The rod carries the push and pull of a 16 mm bore air cylinder out to the load. Positions are from the piston's rear face, with the rod in.

- Piston: 13.5 mm long, 5 mm bore, with a 60 degree countersink opening to 6.5 mm at its front. A 4.7 mm thick M5 nut clamps it from behind with 2,200 N, and the rod must be held meanwhile.
- Space behind the piston ends at -8 mm; the rod can overrun inward by 1.45 mm.
- It slides in a 6 mm bush and a seal whose free lips are 5.5 mm across. It enters both from outside, inner end first.
- The nose ends at 103 mm. The wiping lip, at 101.7 mm, may touch only the smooth rod.
- Outer end: M6x1, 16 mm long, root at 108 mm.
- Blows reach 540 N along the axis; there is no side load. Surroundings are dusty and damp.

Stainless steel 304 resists damp even on its cut threads, which a plated steel rod would leave bare. Cold-drawn bar is ground to 5.97 mm to run in the 6 mm bush. Both ends are then turned and threaded, the flats are milled, and the rod is polished.

The inner end is an M5 stud, 6 mm beyond the piston. It passes the nut by 1.3 mm and keeps 0.55 mm from the end of its space at full overrun. The clamp puts 2,200 / 14.2 = 155 MPa in it.

A 60 degree cone does two jobs: it opens the seal's lips gently during entry, then seats in the piston's countersink.

Two flats, 5 mm apart and 3.5 mm long, hold the rod for tightening. They start 1 mm outside the nose. At full overrun they are still 0.8 mm from the wiping lip.

The part in OpenSCAD (millimetres):

```openscad
// Piston rod. Origin: its inner end, 6 mm behind the piston's rear face; +z points out to the load.

$fn = 96;

STROKE = 50;
TRAVEL = STROKE + 0.5;  // pad to pad: the middle of the stroke's band, +1/0
BARREL_L = 82;
FRONT_L = 13;  // shoulder to the barrel's end
REAR_L = 11;
SPIGOT_L = 7;
PAD_H = 3.5;
PAD_SEAT = 1.5;
ROD_D = 5.97;  // 6, less its running clearance in the bush
ROD_THREAD_D = 6;
ROD_THREAD_L = 16;
ROD_OUT = 22;  // ISO 6432 WF: front shoulder to the thread, retracted
ROD_RUN_OUT = 0.5;  // of the M6 thread; it lies in the countersink of the load's M6 lock nut when that is run down
ROD_FLATS = 5;  // for a 5 mm spanner
ROD_FLATS_L = 3.5;
ROD_CHAMFER = 0.7;
STUD_D = 5;
STUD_THREAD_L = 7.5;
STUD_OUT = 6;  // beyond the piston
STUD_CHAMFER = 0.6;
PISTON_SEAT_D = 4.97;  // leaves room for thread locker
CONE_ANGLE = 30;  // the rod's shoulder is a cone: it leads into seal and bush, and seats and seals in the piston
CONE_SLOPE = tan(CONE_ANGLE);
PISTON_L = BARREL_L - 2 * (SPIGOT_L + PAD_H - PAD_SEAT) - TRAVEL;
CONE_MOUTH = 6.5;  // countersink for the rod's shoulder
BARREL_Z = REAR_L;
SHOULDER_Z = REAR_L + BARREL_L + FRONT_L;
REAR_PAD_Z = BARREL_Z + SPIGOT_L - PAD_SEAT;
PISTON_Z = REAR_PAD_Z + PAD_H;
ROD_Z = PISTON_Z - STUD_OUT;
TIP_Z = SHOULDER_Z + ROD_OUT + ROD_THREAD_L;
ROD_L = TIP_Z - ROD_Z;
ROD_SHOULDER = STUD_OUT + PISTON_L - (CONE_MOUTH - ROD_D) / 2 / CONE_SLOPE;  // from the rod's inner end to the cone's wide end
ROD_ROOT = ROD_L - ROD_THREAD_L;  // and to the root of its thread: ISO 6432 XC, 82 + stroke from the pivot

// The rod's inner end, from z = 0: M5 thread, piston seat and conical shoulder.
function stud_outline() =
    let (r = STUD_D / 2, seat = PISTON_SEAT_D / 2)
    [[r - STUD_CHAMFER, 0], [r, STUD_CHAMFER], [r, STUD_THREAD_L], [seat, STUD_THREAD_L],
     [seat, ROD_SHOULDER - (ROD_D / 2 - seat) / CONE_SLOPE], [ROD_D / 2, ROD_SHOULDER]];

// The rod's M6 thread, from its root to the tip.
function rod_end_outline() =
    let (r = ROD_THREAD_D / 2)
    [[ROD_D / 2, ROD_ROOT], [r, ROD_ROOT], [r, ROD_L - ROD_CHAMFER], [r - ROD_CHAMFER, ROD_L]];

module spanner_flats() {
    translate([0, 0, ROD_ROOT - ROD_RUN_OUT - ROD_FLATS_L])
        linear_extrude(ROD_FLATS_L)
            difference() {
                square(2 * ROD_D, center = true);
                square([ROD_FLATS, 3 * ROD_D], center = true);
            }
}

module rod() {
    difference() {
        rotate_extrude()
            polygon(concat([[0, 0]], stud_outline(), rod_end_outline(), [[0, ROD_L]]));
        spanner_flats();
    }
}

rod();
```
